The top rack of an underwater vehicle overhangs its posts, and the vehicle is lifted by that rack. At each post a short sloping member joins the lower end of an outer guard leg to the post.

- Datum: the post's outer face, 50 mm wide.
- The guard leg is a vertical 40 mm square tube, its centre line 340 mm out. Leg and brace meet in a mitre.
- The brace's centre line meets the post 181 mm lower than it meets the leg.
- In a lift at a factor of 2, the leg pulls the outer end upward with an estimated 2.6 kN.
- All joints are welded.
- Closed spaces must flood and drain.
- On two of them a lashing eye and a stay are welded on as well.
- Eight a year.

The member works as a cantilever from the post: 2.6 kN x 340 mm = 884 N m at its inner end, right at the weld. Welded 6061 yields at about 115 MPa there, and the mitre with the leg fixes the outside at 40 mm square. So the wall has to do the work. At 8 mm the stress is 95 MPa; at 4 mm it would be 140.

Stock 6061-T6 box tube is sawn to 385 mm on its centre line. The inner end is cut 28° off square to lie flat on the post, and the outer end 31° off square, half the turn into the leg.

A hole of 8.5 mm, 15 mm from each end, lets water in and out. Both holes are in a side wall at mid-depth, where bending stresses the tube least.

The model, in build123d:

```python
"""Guard brace, drawn along x about its own middle: the leg's end at -x, the post's at +x, and y upward as fitted. The post's outer face is the cut at +x."""

import math
from build123d import *

SIDES = (-1, 1)  # the tube's start and end
DRAIN, DRAIN_AT = 8.5, 15  # flood hole under each closed tube that lies; one that stands or slopes has a hole so far from each end


def tan(angle):
    return math.tan(math.radians(angle))


RACK = (50, 50, 4, 0)
GUARD = (40, 40, 8, 0)
RACK_X = 875
POST_X = 510
KNEE_Z = 2370
BRACE_ANGLE = 28


def rounded(corners, closed=True):
    """Edges through corners (x, y); a corner (x, y, radius) is rounded."""
    points, turns = [Vector(*corner[:2]) for corner in corners], []
    for k, (corner, p) in enumerate(zip(corners, points)):
        if len(corner) == 2:
            turns.append([p])
            continue
        a, b = (points[k - 1] - p).normalized(), (points[(k + 1) % len(points)] - p).normalized()
        half, r = math.radians(a.get_angle(b)) / 2, corner[2]
        turns.append([p + a * (r / math.tan(half)), p + (a + b).normalized() * (r / math.sin(half) - r), p + b * (r / math.tan(half))])
    edges = []
    for turn, following in zip(turns, turns[1:] + (turns[:1] if closed else [turns[-1]])):
        if len(turn) == 3:
            edges.append(Edge.make_three_point_arc(*turn))
        if (following[0] - turn[-1]).length > 1e-4:
            edges.append(Edge.make_line(turn[-1], following[0]))
    return edges


def outline(corners, radius=0):
    """A face within the corners; radius rounds those that have none of their own."""
    corners = [(*c, radius) if radius and len(c) == 2 else c for c in corners]
    clockwise = sum(a[0] * b[1] - b[0] * a[1] for a, b in zip(corners, corners[1:] + corners[:1])) < 0
    return Face(Wire(rounded(corners[::-1] if clockwise else corners)))


def box(x0, x1, y0, y1):
    return [(x0, y0), (x1, y0), (x1, y1), (x0, y1)]


def drilled(diameter, depth, places):
    with Locations(*places):
        Cylinder(diameter / 2, depth, align=(Align.CENTER, Align.CENTER, Align.MAX), mode=Mode.SUBTRACT)


def bottom(z, points=((0, 0),)):
    return [Pos(x, y, z) * Rot(180, 0, 0) for x, y in points]


def tube(size, length, start=(0, 0), end=(0, 0), drain=True):
    """Box tube along x, cut at (mitre, bevel) at each end."""
    w, h, wall, r = size
    with BuildPart() as piece:
        with BuildSketch(Plane.YZ):
            add(outline(box(-w / 2, w / 2, -h / 2, h / 2), r))
            add(outline(box(wall - w / 2, w / 2 - wall, wall - h / 2, h / 2 - wall), max(r - wall, 0)), mode=Mode.SUBTRACT)
        extrude(amount=length / 2 + w + h, both=True)
        for x, (mitre, bevel), keep in ((-length / 2, start, Keep.TOP), (length / 2, end, Keep.BOTTOM)):
            split(bisect_by=Plane((x, 0, 0), z_dir=(1, -tan(mitre), -tan(bevel))), keep=keep)
        if drain:
            drilled(DRAIN, wall, bottom(-h / 2))
    return piece.part


def standing_tube(size, length, start=(0, 0), end=(0, 0)):
    """A tube that drains at its foot and vents at its head."""
    half = size[1] / 2
    with BuildPart() as piece:
        add(tube(size, length, start, end, drain=False))
        drilled(DRAIN, size[2], bottom(-half, [(s * (length / 2 - DRAIN_AT) - half * tan(bevel), 0) for s, (_, bevel) in zip(SIDES, (start, end))]))
    return piece.part


def between(a, b, up=(0, 0, 1)):
    """The place of a tube that runs from a to b."""
    return Plane((Vector(a) + Vector(b)) / 2, x_dir=Vector(b) - Vector(a), z_dir=up).location


class Member:
    """A tube from a to b whose ends are cut square to two given directions."""

    def __init__(self, a, b, up, *cuts):
        self.place, axes = between(a, b, up), Plane(between(a, b, up))
        lean = lambda n, axis: -math.degrees(math.atan(Vector(n).dot(axis) / Vector(n).dot(axes.x_dir)))
        self.cut = (math.dist(a, b), *[(lean(n, axes.y_dir), lean(n, axes.z_dir)) for n in cuts])


X, Y, Z = Vector(1, 0, 0), Vector(0, 1, 0), Vector(0, 0, 1)
POST_FACE = POST_X + RACK[0] / 2
KNEE = Vector(RACK_X, 0, KNEE_Z)
BRACE_END = Vector(POST_FACE, 0, KNEE_Z - (RACK_X - POST_FACE) * tan(BRACE_ANGLE))
BRACE_WAY = (BRACE_END - KNEE).normalized()
GUARD_BRACE = Member(tuple(KNEE), tuple(BRACE_END), Y, BRACE_WAY - Z, X)

result = standing_tube(GUARD, *GUARD_BRACE.cut)
```
